After a torch holder has been taken off a robot and put back, the welding wire must return to the same point. This piece centres the holder on the tool flange.

- Tool flange to ISO 9409-1: central recess 25 H7, 6 mm deep.
- Torch bracket: flat steel, 6 mm thick, with a central bore 10 H7. Nothing may stand out on its far side.
- Bracket and flange meet face to face. Four M6 screws clamp them and carry the load; a separate dowel sets the angle.
- The piece stays with the bracket when that comes off.
- Fitted and removed by hand, in a dusty welding shop.
- 1,000 a year.

It only has to centre, tightly in the bracket and freely in the flange, so it is a small stepped plug turned from C45 bar in one chucking. That keeps its two diameters in line.

The stem is 10.03 mm, a press fit in the 10 H7 bore, and 6 mm long, so it ends level with the bracket's far side. The head is 24.98 mm. In the 25 H7 recess it has 0.02 to 0.04 mm of play, which goes together by hand and lets the torch shift by no more than 0.02 mm from centre.

The head is 5 mm high in a recess of 6 mm. It cannot touch the bottom, so bracket and flange always meet on their faces. A 0.8 mm chamfer leads it in, and one of 0.4 mm starts the stem.

CAD program (CadQuery, mm):

```python
"""Flange spigot."""

import cadquery as cq

KNEE_THICK = 6

result = (
    cq.Workplane("XY")
    .workplane(offset=-KNEE_THICK)
    .circle(5.015)
    .extrude(KNEE_THICK)
    .faces("<Z")
    .edges()
    .chamfer(0.4)
    .union(cq.Workplane("XY").circle(12.49).extrude(5).faces(">Z").edges().chamfer(0.8))
)
```
